An air passage in the die-cast aluminium body of a spray gun is drilled from outside, and this plug closes the drill's entry for good. The hole is 4 mm across and square to the surface; the first cross passage opens into it about 6.5 mm down, and must stay clear. Behind the plug stands air at 3.5 bar. The closed entry lies in the open on top of the gun, where paint, thinners and the user's hand reach it, and should look like the satin-chromed surface round it. One goes into each gun, 20,000 a year.

The air pushes outward with only π/4 x 4² x 0.35 = 4.4 N, so a press fit is enough, and a thread or a sealant would add work for nothing. The plug is turned from C360 brass, and held to 4.03 ± 0.01 mm across over its chrome. A plain drill can leave a 4 mm hole 0.05 mm or more too wide, and the plug would then be loose. So the body's designer is asked to have the hole drilled 3.8 mm and reamed to 4 H7 (4.000 to 4.012 mm) down to the cross passage, then stoppered while the body is plated, as plating would narrow it. The plug is then 0.008 to 0.040 mm tight.

It is 4 mm long. Pressed flush, it ends more than 2 mm short of the cross passage. Both ends taper to 3.63 mm over 0.3 mm, so it starts without shaving the aluminium and can go in either way round; 3.4 mm of full diameter remains to grip and seal.

Satin chrome matches it to the body. The hole has no step to stop it, so the press tool has to bring it flush, and the leak test proves the fit.

CAD program (CadQuery, mm):

```python
"""Plug."""

import cadquery as cq

TIGHT = 0.03  # the plug's diameter is held to +/- 0.01 over its chrome
LEAD, LEAD_DROP = 0.3, 0.2  # taper of what is pressed in
RISER_D = 4  # reamed H7, and kept free of plating
PLUG_L = 4

outer = RISER_D + TIGHT
end = outer - 2 * LEAD_DROP

result = (
    cq.Workplane("XZ")
    .polyline(
        [
            (0, 0),
            (end / 2, 0),
            (outer / 2, LEAD),
            (outer / 2, PLUG_L - LEAD),
            (end / 2, PLUG_L),
            (0, PLUG_L),
        ]
    )
    .close()
    .revolve(360, (0, 0), (0, 1))
)
```
